One microplate sits in each of four identical holders on a shaking platform. A gloved hand puts it in from above and lifts it out by its long sides.

Datum: nest centre on the platform's top; x along the plate.

- Plate: 127.76 x 85.48 mm, each ±0.25, flange 2.41 high, 65 g. It pulls with 2.4 N in any horizontal direction.
- Two spring clips at the -x end, y ±23.5, push the flange toward +x with 5.3 N each. Each is a 7 mm wide hairpin, 18 mm high, reaching 3.4 mm behind the nest's end wall. Its 0.35 mm foot runs 11 mm inward underneath, with a 2.6 mm hole at 5.5. The platform is open below that hole.
- Platform: M3 standoffs 4.2 mm across, 1.1 high, at x ±57.5, y 0. One screw head 7.6 mm across must stay reachable, at x -53 and, depending on the holder's place, y +14.75 or -14.75.
- Holder pitch: 141 x 95.5 mm.

It meets water and 70% ethanol. 6,000 a year.

The holder must locate any standard plate closely, house two springs and leave room for fingers. At 6,000 a year a mould pays, and ABS gives nest, pockets and pegs in one shot.

- **Nest, 128.5 x 86.1 mm.** The largest plate keeps 0.5 and 0.4 mm of play. The 20 mm walls have 0.5° of draft.
- **Open long sides.** Only corner returns of 10.5 mm remain, enough to guide the plate sideways.
- **Ledges.** They carry the plate 1.25 mm above the floor, clear of the R1.25 rounds at the foot of the walls.
- **Clip pockets.** They are cored from below, so the mould needs no slides. The 4.5 mm end wall keeps a 1 mm skin behind them. A 2.4 mm peg through each clip's foot is heat-staked, and its head sits in the platform's opening.
- **Screw seats, 1.5 mm thick.** They stand 0.4 mm above the standoffs, so the screws clamp the plastic. The low heads sink below the floor.
- **Two 10 mm holes.** One of them reaches the platform's screw; which one depends on the holder's place.

The model, in CadQuery:

```python
"""Plate holder."""

import cadquery as cq

M3_CLINCH = 4.2  # diameter of the platform's standoffs, which the screw holes clear
POST_X = 123.5
POST_Y = 62.5
NEST_L, NEST_W = 128.5, 86.1  # ANSI/SLAS 1 nest
WALL, FLOOR, HOLDER_H, HOLDER_R, RETURN, DRAFT = 4.5, 2.5, 20, 3.5, 10.5, 0.5
NEST_R, ROOT_R = 1.5, FLOOR / 2  # the walls are rounded into each other and into the floor
LEDGE_W, LEDGE_TAPER = 11, 70  # a ledge along each open side carries the plate above those rounds
HOLDER_X, HOLDER_Y, HOLDER_SCREWS = 70.5, 47.75, 115
CLIP_W = 7
CLIP_T = 0.35
CLIP_PITCH = 47
CLIP_FOOT = 11
PEG_X = 5.5
PEG_D = 2.4
PEG_HEAD = (3.6, 0.7)
POCKET_DEPTH, POCKET_H, POCKET_R = 3.5, 18.4, 0.5
ACCESS_D = 10
LOW_HEAD = (7, 0.8)
HOLDER_SEAT = 1.5
OPENING = NEST_L + 2 * (WALL - RETURN)
NEST_SCREWS = [(i * HOLDER_SCREWS / 2, 0) for i in (-1, 1)]
NEST_ACCESS = [(HOLDER_X - POST_X, i * (POST_Y - HOLDER_Y)) for i in (-1, 1)]
NEST_CLIPS = [(-NEST_L / 2, i * CLIP_PITCH / 2) for i in (-1, 1)]


def rounded_rect(length, width, radius):
    return cq.Sketch().rect(length, width).vertices().fillet(radius)


def holder_underside():
    """What is cored from below: the clips' pockets, and room for their feet"""
    cores = (
        cq.Workplane("XY")
        .pushPoints(NEST_CLIPS)
        .box(CLIP_FOOT + 0.5, CLIP_W + 0.6, CLIP_T, centered=(False, True, False))
    )
    bottom_l, top_l = POCKET_DEPTH + 2.5, POCKET_DEPTH + 0.5
    bottom = rounded_rect(bottom_l, CLIP_W + 3.4, POCKET_R)
    top = rounded_rect(top_l, CLIP_W + 1.4, POCKET_R)
    for x, y in NEST_CLIPS:
        pocket = (
            cq.Workplane("XY")
            .placeSketch(
                bottom.moved(cq.Location(cq.Vector(x - POCKET_DEPTH + bottom_l / 2, y, 0))),
                top.moved(cq.Location(cq.Vector(x - POCKET_DEPTH + 0.2 + top_l / 2, y, POCKET_H))),
            )
            .loft()
        )
        cores = cores.union(pocket)
    return cores


staked = True  # as assembled; the mould is cut from False, with straight pegs that pass the clips' holes

pockets = holder_underside()
head = PEG_HEAD if staked else (PEG_D, PEG_HEAD[1] * (PEG_HEAD[0] / PEG_D) ** 2)

nest = (
    cq.Workplane("XY", origin=(0, 0, FLOOR))
    .placeSketch(rounded_rect(NEST_L, NEST_W, NEST_R))
    .extrude(HOLDER_H, taper=-DRAFT)
)
ledges = (
    cq.Workplane("XY", origin=(0, 0, FLOOR))
    .rarray(1, NEST_W - WALL, 1, 2)
    .rect(OPENING - 1, LEDGE_W)
    .extrude(ROOT_R, taper=LEDGE_TAPER)
)
# the long sides are open to fingers
openings = (
    cq.Workplane("XY")
    .rarray(1, NEST_W + 2 * WALL, 1, 2)
    .rect(OPENING, 2 * WALL + 1)
    .extrude(HOLDER_H + 1, taper=-DRAFT)
)
# a peg is heat-staked over each clip's foot
peg_points = [(x + PEG_X, y) for x, y in NEST_CLIPS]
pegs = (
    cq.Workplane("XY")
    .pushPoints(peg_points)
    .circle(PEG_D / 2)
    .extrude(CLIP_T)
    .union(cq.Workplane("XY").pushPoints(peg_points).circle(head[0] / 2).extrude(-head[1]))
)

holder = (
    cq.Workplane("XY")
    .placeSketch(rounded_rect(NEST_L + 2 * WALL, NEST_W + 2 * WALL, HOLDER_R))
    .extrude(HOLDER_H, taper=DRAFT)
    .cut(nest)
    .edges(cq.selectors.BoxSelector((-NEST_L, -NEST_W, FLOOR - 0.1), (NEST_L, NEST_W, FLOOR + 0.1)))
    .fillet(ROOT_R)
    .union(ledges)
    .cut(openings)
    .edges(">Z")
    .fillet(0.8)
    .cut(pockets)
    .copyWorkplane(cq.Workplane("XY", origin=(0, 0, FLOOR)))
    .pushPoints(NEST_ACCESS)
    .hole(ACCESS_D)
    .union(pegs)
    .copyWorkplane(cq.Workplane("XY", origin=(0, 0, FLOOR)))
    .pushPoints(NEST_SCREWS)
    .cboreHole(M3_CLINCH + 0.6, LOW_HEAD[0] + 1, FLOOR - HOLDER_SEAT)
)

result = holder
```
